Side plate of a retracting drone leg. It carries one end of the leg's axle, a crank's pivot and the crank's stop. Positions are x outward and z up, in mm from the axle.

- Axle at (0, 0) and crank pivot at (51.5, 12): each has a 5.48 mm spigot, 2.2 mm long, drawn in by an M4 screw.
- Crank stop at (59.5, 19): 3.48 mm spigot, 2.2 mm long, M2.5 screw.
- Inner block: M2.5 threads at (12, 44.5) and (19, 35.5), 2 mm dowel at (11.5, 36).
- Outer block: M2.5 threads at (66, 44.5) and (66, 36), dowel at (66, 40.25).
- A circuit board lies 55 mm above the axle.
- A 12 mm rail passes the plate at (0, 40), square to it.
- Hard landing: about 240 N at the axle and up to 400 N at the crank pivot, where the crank runs 13 mm from the plate's face.
- 4,000 a year; low weight matters.

The loads run along the plate, so a flat sheet is enough: 2.5 mm of 7075, cut by laser. The crank's load acts 13 mm off its face and also bends it, which is to be tested.

The thickness follows from the spigots. At 2.2 mm long they stop 0.3 mm short of the outer face, so each screw clamps the plate and doesn't bottom on its spigot. The crank pivot presses with 400 / (5.5 × 2.2) = 33 MPa.

A laser's edge is too rough to locate a pivot. The three spigot seats and both 2.02 mm dowel holes are therefore reamed together in one jig, which fixes the distance from axle to crank. The screws have 2.9 mm clearance holes and only clamp.

The outline runs round these points, with its top at 48 mm, below the board, and steps in to x = 8 mm beside the rail, which it clears by 2 mm. About 4.5 mm of metal remains beside the axle's seat and 2.1 mm beside the stop's, and the lower outer corner, which carries nothing, is cut away.

The model, in build123d:

```python
"""Front gear plate."""

from build123d import *

CUT = Mode.SUBTRACT
CLEAR = {2.5: 2.9, 3: 3.4, 4: 4.5}
GEAR_T = 2.5
DOWEL_D = 2
DOWEL_FREE = DOWEL_D + 0.02
AXLE_BOSS = 7
CRANK_AT = (51.5, 12)
STOP_AT = (59.5, 19)
SPIGOT = {4: 5.5, 2.5: 3.5}
BASE_SCREWS = [(12, 44.5), (19, 35.5)]
END_SCREWS = [(66, 44.5), (66, 36)]
GEAR_DOWELS = [(11.5, 36), (END_SCREWS[0][0], (END_SCREWS[0][1] + END_SCREWS[1][1]) / 2)]
GEAR_TOP = 48
GEAR_OUT = 68.5


def outline(corners):
    """A polygon through corners (x, y) or (x, y, radius), taken anticlockwise."""
    face = Face(Wire.make_polygon([c[:2] for c in corners]))
    for x, y, r in (c for c in corners if len(c) == 3):
        face = face.fillet_2d(r, [face.vertices().sort_by_distance((x, y, 0))[0]])
    return face


def gear_plate(flank):
    with BuildSketch() as s:
        add(outline([(14, -17, 6), (44, -17, 4), *flank, (GEAR_OUT + 1, GEAR_TOP, 2), (8, GEAR_TOP, 2), (8, 29, 8), (-AXLE_BOSS - 3, -3, 7)]))
        Circle(SPIGOT[4] / 2, mode=CUT)
        with Locations(*BASE_SCREWS, *END_SCREWS):
            Circle(CLEAR[2.5] / 2, mode=CUT)
        with Locations(*GEAR_DOWELS):
            Circle(DOWEL_FREE / 2, mode=CUT)
    return s.sketch


with BuildPart() as p:
    with BuildSketch(Plane.XZ):
        add(gear_plate([(GEAR_OUT + 1, 29, 6)]))
        with Locations(CRANK_AT):
            Circle(SPIGOT[4] / 2, mode=CUT)
        with Locations(STOP_AT):
            Circle(SPIGOT[2.5] / 2, mode=CUT)
    extrude(amount=GEAR_T / 2, both=True)

result = p.part
```
